- Joins one leg of a round aluminium pedestal to a flat bench. The pedestal carries an instrument head.
- Datum: the pedestal's axis, with angles from the leg's middle.
- The leg is a curved wall between radii 330 and 335 mm, 28° wide, and is welded to the foot's top.
- The bench is 8 mm thick, with a central hole of 300 mm radius. It has M8 threads at radius 366 mm, 12° to either side.
- Two M6 bolts at radii 352 and 374 mm, on the middle line, pass through the bench into the steel frame below.
- Load: 0.9 kN down, and about 430 N up when the head is knocked.
- Indoors, 0 to 20 °C.
- Six are needed each year.

A flat sector of 8 mm sheet spreads the leg's load over the bench and brings the bolts outside the wall, where a key reaches them. It is 5052, like the rest of the pedestal, because that alloy welds well.

The sector is 34° wide and runs from radius 315 to 385 mm. That leaves 3° beyond each side of the leg and 15 mm inside it for the weld, and keeps the foot 15 mm clear of the bench's hole. The inner M6 head still stands 12 mm from the wall.

Uplift bends the plate between wall and bolts. With all of it on the M8 screws, 430 × 31 / (164 × 8² / 6) gives 8 MPa, so thickness serves flatness after welding more than strength. The outline is laser-cut. The 9 and 6.6 mm holes are drilled after welding, to the bench's pattern, since the weld pulls the foot out of place.

The part in OpenSCAD (millimetres):

```openscad
// Pedestal foot.

$fn = 96;

eps = 0.01;

CLEAR_6 = 6.6;
CLEAR_8 = 9;

function polar(radius, angle) = [radius * cos(angle), radius * sin(angle)];

BENCH_HOLE = 300;
PEDESTAL_PLATE = 8;
PEDESTAL_SCREWS = [for (a = [-12, 12]) polar(366, a)];
FOOT_BOLTS = [for (r = [352, 374]) [r, 0]];  // through the bench into a rib's flange

ARC_STEP = 0.5;  // degrees per facet of the large arcs


module bore(points, d, depth) {
    for (p = points)
        translate([p[0], p[1], -eps])
            cylinder(d = d, h = depth + 2 * eps);
}

module ring_sector(inner, outer, start, angle, thick, radius) {
    steps = angle / ARC_STEP;
    linear_extrude(height = thick)
        offset(r = radius) offset(delta = -radius)
            polygon(concat(
                [for (i = [0 : steps]) polar(outer, start + i * ARC_STEP)],
                [for (i = [0 : steps]) polar(inner, start + angle - i * ARC_STEP)]
            ));
}


difference() {
    ring_sector(BENCH_HOLE + 15, 385, -17, 34, PEDESTAL_PLATE, 5);
    bore(PEDESTAL_SCREWS, CLEAR_8, PEDESTAL_PLATE);
    bore(FOOT_BOLTS, CLEAR_6, PEDESTAL_PLATE);
}
```
